The top of a small oil-filled shock absorber closes its body and hangs it from the chassis. Distances run down the shock's axis from the centre of the upper pivot.

1. Pivot: a fixed sleeve, 4.5 mm in diameter and 4.4 mm long, clamped between two faces. The shock swings on it.
2. Body: an 8.8 mm lip ends at 9 mm, a shoulder lies at 9.8 mm, and an M12 × 1 outside thread starts at 12 mm.
3. An O-ring, 8.5 × 1 mm, lies on the shoulder round the lip and must seal oil at 0.7 bar.
4. Load: 100 N along the axis.
5. It is opened by hand for refilling, outdoors, in grit.
6. 100 a year.

A threaded, sealed cap that is opened again and again wants metal: 6061 aluminium, turned, with the eye's flats milled and its hole drilled and reamed, then anodised.

The flat roof lies 9 mm below the pivot, so the cap stops on the body's lip. That leaves 0.8 mm for the 1 mm O-ring, a squeeze of a fifth, however hard the cap is tightened. An 11 mm bore gives the ring its room.

The skirt ends at 17 mm, which engages 5 mm of thread. At 15.5 mm outside it keeps 1.75 mm of wall round the thread.

The eye is 4 mm thick on the 4.4 mm sleeve, so the clamped faces don't pinch it, and its 4.6 mm hole turns freely. Its turned sides are round, so it narrows from 9 mm at the middle to 8.06 mm at the flats, 8.69 mm on average. Beside the hole, 100 N acts on (8.69 − 4.6) × 4 = 16.4 mm²: 6.1 MPa.

CAD program (FreeCAD, mm):

```python
"""Shock cap. The origin is the pivot's centre and z runs up the shock's axis, so the brief's distances are negative here."""

import math

import FreeCAD as App
import Part
from FreeCAD import Vector

EYE_T = 4
EYE_HOLE = 4.6
EYE_D, CAP_D, CAP_NECK, CAP_ROOF, CAP_END = 9, 15.5, 6, 9, 17
SHOCK_D = 12


def rod(a, b, d):
    axis = b - a
    return Part.makeCylinder(d / 2, axis.Length, a, axis)


def block(x, y, z):
    corner = Vector(min(x), min(y), min(z))
    return Part.makeBox(*(abs(b - a) for a, b in (x, y, z)), corner)


SHOCK_CAP = [(0, EYE_D / 2), (0, -CAP_END), (CAP_D / 2 - 0.4, -CAP_END), (CAP_D / 2, 0.4 - CAP_END), (CAP_D / 2, -CAP_NECK - 2),
             (CAP_D / 2 - 2, -CAP_NECK), (EYE_D / 2, -CAP_NECK), (EYE_D / 2, 0)]


def turned(points):
    """The closed section of (radius, z) points, with the eye's round top, turned about z."""
    points = [Vector(0, r, z) for r, z in points]
    middle = EYE_D / 2 * math.sqrt(0.5)
    top = Part.Arc(points[-1], Vector(0, middle, middle), points[0]).toShape()
    section = Part.Face(Part.Wire(Part.makePolygon(points).Edges + [top]))
    return section.revolve(Vector(0, 0, 0), Vector(0, 0, 1), 360)


def eye(z0, z1):
    """The cuts that leave the eye: a block off each side and the pivot's hole."""
    cuts = [block((-9, 9), (s * EYE_T / 2, s * 9), (z0, z1)) for s in (1, -1)]
    cuts.append(rod(Vector(0, -9, 0), Vector(0, 9, 0), EYE_HOLE))
    return cuts


def make_shock_cap():
    part = turned(SHOCK_CAP)
    end = Vector(0, 0, -CAP_END)
    part = part.cut(rod(end, Vector(0, 0, -CAP_ROOF - 1.6), SHOCK_D))  # M12 x 1
    part = part.cut(rod(end, Vector(0, 0, -CAP_ROOF), SHOCK_D - 1))
    for tool in eye(-CAP_NECK, EYE_D):
        part = part.cut(tool)
    return part.removeSplitter()


result = make_shock_cap()
Part.show(result)
```
